- Carries the therapist's emergency stop on top of a stand's column.
- The column is a 90 x 90 mm slot profile with an open, hollow end. Datum: the centre of its top.
- The stop's box is 68 x 68 mm and sits over the centre. It is fixed from inside by four M4 x 8 screws at ±20 mm one way and ±27 mm the other; its floor is 2.5 mm thick.
- Each side of the column has two slots, 22.5 mm either side of its middle, which take M4 hammer nuts.
- The button is struck downward with the palm, sometimes hard and off centre.
- It must come off with hand tools.
- Five a year.

The blow comes from above, so the cap should rest on the column and leave its screws only the job of keeping it there. A piece of stock angle, 100 x 50 x 6 mm in 6063, does both. The long leg lies across the column's end and covers it, and the short leg hangs down one side.

I saw it 90 mm long, as wide as the column. Two 4.5 mm holes in the short leg, 45 mm apart and 25 mm below the column's top, meet the two slots, so the column itself needs no machining.

The box is screwed from inside and nobody can hold a nut under the cap, so its four holes are tapped M4 right through. The 6 mm wall gives more than eight turns of thread; the screws reach 5.5 mm into it and stay clear of the column. All holes are drilled in a jig. Bending a bracket from sheet would give thinner threads and save nothing at five a year.

The part in OpenSCAD (millimetres):

```openscad
// Column cap. Its corner runs along y, and its long leg along x.
//
// It is drawn upside down: the box stands on the face z = 0, and the short leg points up.
// The centre of the column's top is at (51, 0, 6).

$fn = 96;
eps = 0.01;

TAPPED = 4;
CLEARANCE = 4.5;

CELL = 45;
HALF_COLUMN = CELL;
SLOT_LINES = [-CELL / 2, CELL / 2];
STATION_HOLES = [for (x = [20, -20], y = [-27, 27]) [x, y]];

// a stock angle, which lies on the column and is screwed to its side
COLUMN_CAP = [100, 50];
COLUMN_CAP_T = 6;
COLUMN_CAP_SCREW = 25;

module angle(legs, t, width) {
    long = legs[0];
    short = legs[1];
    rotate([90, 0, 0])
        linear_extrude(width, center = true)
            polygon([[0, 0], [long, 0], [long, t], [t, t], [t, short], [0, short]]);
}

module through_hole(d, depth) {
    translate([0, 0, -eps])
        cylinder(d = d, h = depth + 2 * eps);
}

difference() {
    angle(COLUMN_CAP, COLUMN_CAP_T, 2 * HALF_COLUMN);

    // tapped
    for (p = STATION_HOLES)
        translate([HALF_COLUMN + COLUMN_CAP_T - p[0], p[1], 0])
            through_hole(TAPPED, COLUMN_CAP_T);

    // drilled
    for (y = SLOT_LINES)
        translate([0, y, COLUMN_CAP_T + COLUMN_CAP_SCREW])
            rotate([0, 90, 0])
                through_hole(CLEARANCE, COLUMN_CAP_T);
}
```
